On the side of a welding robot's junction box sits a housing for the board that reads the motors' position sensors. The junction box wall offers a 96 × 96 mm opening for cables and, centred on it, four M6 threads at 70 × 122 mm. The board measures 96 × 116 mm and hangs 5 mm under the housing's lid, with plugs and cable bends below it. A round data socket with an M20 × 1.5 thread must face sideways, its axis 40 mm out from the wall. Grinding dust must stay out. The robot needs 1,500 a year, and the same raw piece should also suit a second housing on an equal seat, for a power socket with a 142 × 45 mm plate.

Two housings from one raw piece double the use of the pattern, so I choose a sand casting in A356 and let machining make the difference. The outside is 136 × 160 × 90 mm. The 160 mm side is flat for 140 mm between its rounded corners; the power socket's milled seat cuts a little into them and widens the flat to some 144 mm, which just takes the 142 mm plate. Inside, the rim opens to about 126 × 150 mm, which leaves some 15 mm beside the board and 8 at its corners.

The depth leaves about 78 mm between board and floor for plugs and bends. Walls and floor are 5 mm. The inner corners are filled across, to hold the lid's four M5 threads, 12 mm deep. Outside and inside taper toward the floor so that pattern and core draw.

The rim is milled flat for the lid's sealant. The underside stays as cast, some tenths of a millimetre out of flat, and by itself would let dust in along the junction box's wall. So I have the housing screwed on over a 3 mm bead of silicone, laid round the opening and outside the four screws, where the floor still offers 13 mm or more. It is a neutral-curing silicone, since the acetic kind gives off acid that attacks the board's copper. A 30 mm spot face squares the wall under the data socket, and the 4.6 mm left there holds three turns of its thread.

The model, in CadQuery:

```python
"""Board box."""

import math
import cadquery as cq

STOCK = 3
DRAFT = 1.5
PITCH = {3: 0.5, 4: 0.7, 5: 0.8, 6: 1, 8: 1.25, 10: 1.5, 12: 1.75, 16: 2, 18: 1.5, 20: 1.5, 23: 1, 33: 2}
CLEARANCE = {3: 3.4, 4: 4.5, 5: 5.5, 6: 6.6, 8: 9, 10: 11, 12: 13.5, 16: 17.5, 20: 22}
SIDE_BOX = (136, 160, 90)


def oblong(w, h, r):
    return cq.Sketch().rect(w, h).vertices().fillet(r)


def tap(d, depth):
    """The metal that a tapped hole takes away, down from the origin."""
    r, core = d / 2, d / 2 - PITCH[d] / 2
    end = depth + 3 * PITCH[d]
    return (
        cq.Workplane("XZ")
        .polyline([(0, 0), (r, 0), (r, -depth), (core, -depth), (core, -end), (0, -end - 0.6 * core)])
        .close()
        .revolve(360, (0, 0, 0), (0, 1, 0))
    )


BOX_WALL, BOX_WINDOW, BOX_FEET, LID_SCREWS = 5, (96, 96), (70, 122), (SIDE_BOX[0] - 17, SIDE_BOX[1] - 17)
BOX_SOCKET = (1.8 - SIDE_BOX[0] / 2, 0, 40)
BOX_RIM = cq.Plane(origin=(0, 0, SIDE_BOX[2] + STOCK), xDir=(1, 0, 0), normal=(0, 0, -1))


def side_box_body():
    """Its underside stays as cast; a bead of silicone outside the screws seals it to the junction box."""
    return cq.Workplane(BOX_RIM).placeSketch(oblong(*SIDE_BOX[:2], 10)).extrude(SIDE_BOX[2] + STOCK, taper=1.2)


def side_box_room():
    x, y = SIDE_BOX[0] / 2 - BOX_WALL, SIDE_BOX[1] / 2 - BOX_WALL
    outline = cq.Sketch().rect(2 * x, 2 * y).vertices().chamfer(20).reset().vertices().fillet(8)
    room = (
        cq.Workplane(BOX_RIM)
        .placeSketch(outline)
        .extrude(SIDE_BOX[2] + STOCK - BOX_WALL, taper=DRAFT)
        .faces("<Z")
        .edges()
        .fillet(3)
    )
    length = BOX_WALL + 15
    less = length * math.tan(math.radians(DRAFT))
    window = (
        cq.Workplane(cq.Plane(origin=(0, 0, BOX_WALL), xDir=(1, 0, 0), normal=(0, 0, -1)))
        .placeSketch(oblong(BOX_WINDOW[0] + 2 * less, BOX_WINDOW[1] + 2 * less, 12 + less))
        .extrude(length, taper=DRAFT)
    )
    return room.union(window)


part = side_box_body().cut(side_box_room())

# machined rim
part = part.cut(
    cq.Workplane("XY", origin=(0, 0, SIDE_BOX[2]))
    .box(SIDE_BOX[0] + 20, SIDE_BOX[1] + 20, STOCK + 1, centered=(True, True, False))
)

# lid screws
lid_tap = tap(5, 12)
for i in (-1, 1):
    for j in (-1, 1):
        part = part.cut(lid_tap.translate((i * LID_SCREWS[0] / 2, j * LID_SCREWS[1] / 2, SIDE_BOX[2])))

# feet
part = part.cut(
    cq.Workplane("XY", origin=(0, 0, BOX_WALL))
    .rarray(*BOX_FEET, 2, 2)
    .circle(CLEARANCE[6] / 2)
    .extrude(-(BOX_WALL + 1))
)

# data socket
part = part.cut(cq.Workplane("YZ", origin=BOX_SOCKET).circle(30 / 2).extrude(-2))
part = part.cut(cq.Workplane("YZ", origin=BOX_SOCKET).circle(20 / 2).extrude(9))

result = part
```
